- Crosses a robot's wrist from a belt pulley on one side to a reducer on the other.
- Measured from the pulley-side end face:
  - ball bearing 17 × 30 × 7: 0 to 7
  - pulley with collar, bore 17: 7 to 31
  - a rotating sleeve of 22 mm bore around the shaft: 33 to 149.5, with a seal lip for 20 mm diameter in its last 4 mm
  - reducer input, bore 20: 262 to 297
- The shaft is pushed in from the reducer's side, through that seal. Pulley and bearing follow from outside, by hand, with no room for a press.
- 11 N m, 20 at peak, up to 2,950 rpm. The belt pulls with 276 N at 11 N m.
- Yearly quantity 100.

The order of fitting shapes this shaft. Its pulley end has to pass a seal made for 20 mm, and must then take pulley and bearing by hand. So that end is stepped down to 16.98 mm over 31 mm, which gives 0.02 mm of play in the 17 mm bores. A 1 in 3 taper leads up to the full diameter. It spreads the seal's lip gently, and it stops the pulley, which the bearing then traps from outside.

The play has a drawback. The belt's pull keeps its direction while the shaft turns, so a loose inner ring would creep round the shaft and wear its seat. The bearing's 7 mm of seat therefore gets a medium-strength retaining compound, which fills the 0.02 mm and still lets the bearing go on by hand. It has to cure before the shaft runs. After that the bearing comes off only with a puller, and is renewed.

I start from solid shafting, hardened and ground to 20 mm h6, cut to 297 mm. The seal runs on its surface as bought. Only the stepped end is hard-turned and ground.

Each end gets a key seat. The one in the step is for a 5 × 3 mm key and 1.9 mm deep. Counting only the 15.1 mm left beside it, 20 N m gives 30 MPa. The pulley sits right beside its bearing, so the belt's pull bends the shaft very little.

The part in OpenSCAD (millimetres):

```openscad
// Bend input shaft.

$fn = 96;

pin_play = 0.02;  // on the diameter of a dowel's loose hole, or of a hub that is pushed on by hand
seal_slope = 3;

// low keys, as the hollow shafts' walls take no larger; hubs are ordered to suit
key_l = 14;
parallel_key = [6, 4, 2.5];  // w, h, seat
small_parallel_key = [5, 3, 1.9];

d = 20;
length = 297;
keys = [[17, 21], [20, 282]];  // shaft diameter, z of the key's middle
step = 31;
play = pin_play;  // play comes off a stepped end that takes its pulley and bearing by hand
shaft_nose = [0.4, 1];

function key_for(d) = d > 17 ? parallel_key : small_parallel_key;

module key_seat(d, z) {
    key = key_for(d);
    w = key[0];
    h = key[1];
    seat = key[2];
    translate([d / 2 - seat, 0, z])
        rotate([0, 90, 0])
            linear_extrude(height = h)
                hull()
                    for (x = [-1, 1])
                        translate([x * (key_l - w) / 2, 0])
                            circle(d = w);
}

// The stepped end of a long shaft, and the taper that leads a seal's lip up from it.
end_r = (keys[0][0] - play) / 2;
shaft_end = [
    [end_r, 0],
    [end_r, step],
    [d / 2, step + seal_slope * (d / 2 - end_r)]
];

// at fitting, the bearing's seat, z = 0 to 7, gets medium-strength retaining compound
difference() {
    rotate_extrude()
        polygon(concat(
            [[0, 0]],
            shaft_end,
            [
                [d / 2, length - shaft_nose[1]],
                [d / 2 - shaft_nose[0], length],
                [0, length]
            ]
        ));
    for (k = keys)
        key_seat(k[0], k[1]);
}
```
